Air hoses run along a painted robot arm tube of 90 mm diameter, held by a two-part collar. This is the plain half; the other half, 12 mm wide, carries the hoses. Taking the tube's axis as the datum, the other half ends 0.5 mm short of the middle plane. It has two pilot holes for 2.9 x 16 mm tapping screws, 49.8 mm either side of the axis, square to that plane; 7 mm from it they open into a pocket. The clamp must not slip or mark the paint when someone tugs the hoses with 50 N. It is wiped down with the kitchen and fitted with a screwdriver from this half's side. Two are used on each arm, 4,000 a year.

A 50 N tug is a light load, so a moulded acetal half ring will do; it is kind to paint and doesn't mind water. It is 12 mm wide like its partner, and 8.5 mm thick.

It too ends 0.5 mm short of the middle plane. The 1 mm gap between the halves lets the screws pull the collar tight on the tube instead of closing on each other.

A solid ring this thick would sink and warp in the mould. I core it from one side with a curved pocket, 3.2 mm wide, which leaves a 2 mm wall at the tube, 3.3 mm outside and a 2.5 mm face. The ends stay solid for the screws.

Each screw head sits 7 mm from the middle plane, in a pocket open to the outside, so a straight driver reaches it. The 3.4 mm holes are clear of the thread, and the screw reaches 9 mm past the middle plane, through all 6.5 mm of the other half's pilot hole. Draft is 0.6°.

The model, in build123d:

```python
"""Upper collar strap."""

from math import acos, cos, degrees, radians, sin
from types import SimpleNamespace
from build123d import *

SHOULDER_HEIGHT = 122
UPPER_ARM = 408
FOREARM = 376
ELBOW_STEP = 121.5
FOOT_TURN, LEAN, DROP, TOOL_TURN = 202, 10, 21, -25
MODULE = dict(
    name=("Large", "Small"),
    barrel=(119, 77), port=(118, 76), port_face=(68.5, 44.5), pitch=(140.5, 102.5), blend=(2, 5),
    mouth=(-60, -46.5), rim=(60, 27.5), rim_slant=(0, 17),
    cap=(120, 77), cap_top=(83, 59.5), cap_wall=(2.5, 2), cap_edge=(6, 4), cap_well=(9.5, 6.5),
    cavity=(110, 70), port_bore=(85, 56), port_room=(108, 56), port_back=(54, 40), sleeve=(94, 63),  # the cored rooms
    well=(64, 42), guard=(74, 51), pin_boss=(16, 12), window=(8, 8), spot_face=(10, 6.5),  # the ring wall round the brake
    spigot=(108, 68), spigot_length=(9.5, 9), seam_at=(5.5, 5.5), seam_screws=(12, 8), seam_first=(15, 22.5), key_way=(7.5, 0),
    skirt=(115, 74), web=(111, 70), track=(110.6, 69.6), boss=(62, 37), tube_grip=(8, 6), gap_ring=(2, 1.5),
    screw=(4, 3), seam_screw=(12, 8), gear_screw=(35, 25), output_screw=(16, 10), cap_screw=(8, 8),
    gear_face=(-54, -44), gear_length=(34, 23.5), gear=(110, 70), gear_circle=(102, 64), gear_screws=(12, 8),  # sizes 25 and 14
    spline=(85, 50), spline_length=(10, 6), output_circle=(77, 44), output_screws=(16, 8),
    flex=(61.4, 35), race=(88, 52), roller=(3, 2), ratio=(121, 101),
    cam_circle=(36, 18.5), cam_screws=(6, 4), cam_thread=(3, 2), cam_screw=(12, 8),
    carrier_plate=(4, 2.5), carrier_hub=(70, 46), retainer_circle=(62, 38), retainer_screws=(6, 4),
    front_bearing=((45, 55, 6), (25, 32, 4)), rear_bearing=((40, 50, 6), (20, 27, 4)),  # 6709, 6705; 6708, 6704
    preload_gap=(1.2, 1),  # for the rear bearing's wave washer; the stack strays -0.13 to +0.37
    preload_wave=((0.5, 4), (0.3, 3)), clutch_wave=((0.4, 4), (0.3, 3)),  # the wave washers' sheet and number of waves
    snap_ring=((43.9, 48.6), (24.2, 27.8)), tube_bearing=((25, 32, 4), (12, 18, 4)),  # 6705, 6701
    stator=(85, 55), stator_bore=(60, 36), stack=(18, 10), end_turn=(5, 3.5), lead_sleeve=(6, 4),
    shaft_bore=(29, 14), magnet_seat=(48, 26), star_seat=(37, 18), hub_seat=(35, 17),
    tube=(27, 13), tube_bore=(21, 8), tube_end=(25, 12), tube_thread=(24, 11),
    star=(62, 40), star_root=(51, 27), star_tooth=(10, 5), star_sheet=(1.5, 1.2),
    washer=(49, 26), shim=(47, 25), nut=(48, 26), nut_flats=(38, 19),  # the brake's slip clutch
    pin=(8, 6), pin_neck=(2.5, 2), pin_radius=(32.6, 21.3), pin_bore=(7.5, 4.8), solenoid=(14, 11),
    code_ring=(49, 29), code_bore=(40, 20), reader=((21.5, 31.5), (11.5, 20.5)), reader_holes=(29, 18), plate_ways=((60, 315), (30, 290)),
    stud_circle=(99, 58), studs=(4, 3), stud_first=(45, 60), stud_flats=(7, 5), top_stud=(18, 12),
    disc=(108, 68), board_hole=(19, 12), bundle=(4.6, 3.7), notch=(7, 5), bus_notch=(9, 7.5),
    motor_way=(90, 100), brake_way=(180, 140), speed_way=(250, 215), angle_way=(292, 265),  # where the leads rise
    free=(dict(J1=32, J2=39, J3=80, J4=40, J5=55, J6=50, J7=45), dict(J1=23, J2=28, J3=50, J4=36, J5=50, J6=40)),  # the wires' lengths behind these plugs
    sockets=(dict(J1=(32, 0), J2=(23, 318), J3=(45, 119), J4=(42, 180), J5=(42, 250), J6=(42, 292), J7=(21, 268)),  # radius and angle on the board
             dict(J1=(17, 0), J2=(17.5, 303), J3=(23.5, 100), J4=(22.5, 155), J5=(22.5, 215), J6=(22.5, 262))),
)
SEAL = 4
ENCODER_PLATE = 4
READER = 3
BOARD_STUD = 25
BOARD = 1.6
AIR_GAP = 1
RETAINER = 1.5
SEAL_SEAT = 3.5  # the motor's seal stands proud of the carrier, and so clear of the turning snap ring
EAR = 3.5
PLATE_PILOT = 1.5
CLUTCH_WASHER, CLUTCH_SHIM, CLUTCH_SPRING = 0.8, 0.3, 1.1  # the shim is picked from 0.1 to 0.5 to set the slip; the spring stays 0.7 from flat
PIN_STROKE = 2
HUB_PILOT = 2
HUB_THREAD = 3.2
RELIEF = 1
CODE_RING = 2
GLAND = 3


def stacked(size):
    """One module's sizes, with the levels of its stack worked out from the output toward the cap."""
    m = SimpleNamespace(**{key: pair[size] for key, pair in MODULE.items()})
    m.skirt_end = m.port_face - m.pitch
    m.web_face = m.skirt_end + m.spigot_length + 0.5
    m.boss_face = m.gear_face - SEAL - 1 - m.tube_grip
    m.shaft_nose = m.gear_face + m.spline_length
    m.race_face = m.shaft_nose + 1
    m.cam_seat = m.shaft_nose - m.cam_screw + 2 * m.cam_thread
    m.gear_back = m.gear_face + m.gear_length
    m.shoulder = m.gear_back + m.carrier_plate
    m.seal_floor = m.gear_back + SEAL_SEAT
    m.front_at = m.gear_back + SEAL + 1
    m.carrier_end = m.front_at + m.front_bearing[2]
    m.gland_floor = m.mouth + m.gap_ring + GLAND
    m.core_floor = m.shoulder + 2 * m.screw + 6
    m.stack_at = m.carrier_end + RETAINER + 1 + m.end_turn
    m.stack_end = m.stack_at + m.stack
    m.rear_at = m.stack_end + m.end_turn + 1
    m.rear_end = m.rear_at + m.rear_bearing[2]
    m.rear_floor = m.rear_end + m.preload_gap
    m.deck = m.rear_at + 1.5 * m.rear_bearing[2]
    m.clutch_at = m.deck + 0.5
    m.star_at = m.clutch_at + CLUTCH_WASHER
    m.star_top = m.star_at + m.star_sheet
    m.spring_at = m.star_top + CLUTCH_WASHER
    m.shim_at = m.spring_at + CLUTCH_SPRING
    m.nut_face = m.shim_at + CLUTCH_SHIM
    m.nut_at = m.nut_face + HUB_PILOT
    m.shaft_end = m.nut_at + RELIEF + HUB_THREAD
    m.plate_at = m.shaft_end + 1
    m.ledge = m.plate_at - READER - AIR_GAP - CODE_RING
    m.guard_top = m.plate_at + PLATE_PILOT
    m.plate_top = m.plate_at + ENCODER_PLATE
    m.ring_at = m.plate_top + READER + AIR_GAP
    m.tube_top = m.ring_at + CODE_RING
    m.board_at = m.deck + BOARD_STUD
    m.board_top = m.board_at + BOARD
    m.stud_top = m.board_top + m.top_stud
    m.well_floor = m.stud_top + m.cap_wall
    m.sleeve_radius = (m.stator - m.lead_sleeve) / 2 - 0.2
    m.sleeve_top = m.deck + 2
    m.pin_floor = m.deck - m.pin_bore
    m.pin_tip = m.star_top + 0.7
    m.solenoid_nose = m.pin_tip + PIN_STROKE + 1
    m.ear = m.solenoid / 2 + EAR
    return m


LARGE, SMALL = stacked(0), stacked(1)
PLATE_THICK = 10
UPPER_TUBE = 90
UPPER_COLLAR = SimpleNamespace(tube=UPPER_TUBE, lug=70, eye=60.5, at=(151, 250), turn=220)
COLLAR_WIDTH, COLLAR_WALL, COLLAR_GAP, COLLAR_SEAT, COLLAR_SOLID, LUG_WIDTH, EYE = 12, 8.5, 1, 7, 19, 20, 12.5  # three hoses are 12.9 across
X, Y, Z = Vector(1, 0, 0), Vector(0, 1, 0), Vector(0, 0, 1)


def polar(radius, angle, z=0):
    return Vector(radius * cos(radians(angle)), radius * sin(radians(angle)), z)


def frame(origin, x, z):
    return Location(Plane(origin, x_dir=x, z_dir=z))


UP_ARM, OUT_ARM, OUT_TOOL = Z.rotate(Axis.Y, -LEAN), X.rotate(Axis.Y, DROP), polar(1, TOOL_TURN)
WAIST = Z * (PLATE_THICK + SHOULDER_HEIGHT)
SHOULDER = WAIST - Y * LARGE.pitch
ELBOW = SHOULDER + UP_ARM * UPPER_ARM
FORE_ROOT = ELBOW + Y * ELBOW_STEP
WRIST_1 = FORE_ROOT + OUT_ARM * FOREARM
WRIST_2 = WRIST_1 - Y * SMALL.pitch
WRIST_3 = WRIST_2 - Z * SMALL.pitch
AXES = [  # centre, way to the cap, way to the port, zero mark of the output
    (WAIST, Z, -Y, polar(1, FOOT_TURN)), (SHOULDER, -Y, UP_ARM, Z), (ELBOW, -Y, -UP_ARM, OUT_ARM),
    (WRIST_1, Y, -OUT_ARM, Z), (WRIST_2, Z, Y, -OUT_TOOL), (WRIST_3, -OUT_TOOL, Z, Z)]
CASES = [frame(centre, port, cap) for centre, cap, port, mark in AXES]
OUTPUTS = [frame(centre, mark, cap) for centre, cap, port, mark in AXES]
LARGE.cases, LARGE.outputs, SMALL.cases, SMALL.outputs = CASES[:3], OUTPUTS[:3], CASES[3:], OUTPUTS[3:]
LARGE.port_at, SMALL.port_at = (frame(X * m.port_face, Z, X) for m in (LARGE, SMALL))
UPPER_COLLAR.places = [frame(SHOULDER + UP_ARM * s, -Y, UP_ARM) * Rot(0, 0, UPPER_COLLAR.turn) for s in UPPER_COLLAR.at]


def collar_screws(c, x):
    return [frame((x, side * (c.tube / 2 + 4.8), 0), Y * side, X) for side in (-1, 1)]


def collar_pocket(c, lug, grow=0):
    """The collar is cored out from its hidden side."""
    middle, base = c.tube / 2 + 3.6, Plane.XY.offset(-COLLAR_WIDTH / 2)
    sweep = degrees(acos(COLLAR_SOLID / middle))
    with BuildPart() as pocket:
        with BuildSketch(base):
            with BuildLine(mode=Mode.PRIVATE):
                arc = CenterArc((0, 0), middle, -sweep, 2 * sweep)
            SlotArc(arc, 3.2 + 2 * grow)
        extrude(amount=COLLAR_WIDTH - 2.5 + grow, taper=0.6)
        if lug:
            with BuildSketch(base):
                with Locations(((middle - 1 + c.eye - EYE / 2 - 2) / 2, 0)):
                    RectangleRounded(c.eye - EYE / 2 - 1 - middle + 2 * grow, LUG_WIDTH - 4 + 2 * grow, 1.2)
            extrude(amount=COLLAR_WIDTH - 2.5 + grow, taper=0.6)
    return pocket.part


def collar_pins(c, lug):
    """The screws' holes, and the open pockets over them."""
    with BuildPart() as pins:
        for seat in collar_screws(c, COLLAR_SEAT):
            with BuildSketch(Plane(seat)):
                with Locations((4, 0)):
                    SlotCenterToCenter(8, 5.8)
            extrude(amount=c.tube / 3, taper=-0.6)
            with Locations(seat):
                Cylinder(1.15 if lug else 1.7, 2 * COLLAR_SEAT)
    return pins.part


c = UPPER_COLLAR
lug = False

with BuildPart() as piece:
    with BuildSketch(Plane.XY.offset(-COLLAR_WIDTH / 2)):
        Circle(c.tube / 2 + COLLAR_WALL)
        if lug:
            RectangleRounded(c.lug, LUG_WIDTH, 5, align=(Align.MIN, Align.CENTER))
            with Locations((c.eye, 0)):
                Circle(EYE / 2, mode=Mode.SUBTRACT)
        Circle(c.tube / 2, mode=Mode.SUBTRACT)
        with Locations((COLLAR_GAP / 2, 0)):
            Rectangle(c.tube, 2 * c.tube, align=(Align.MIN, Align.CENTER), mode=Mode.INTERSECT)
    extrude(amount=COLLAR_WIDTH, taper=0.6)
    add([collar_pocket(c, lug), collar_pins(c, lug)], mode=Mode.SUBTRACT)

result = piece.part
```
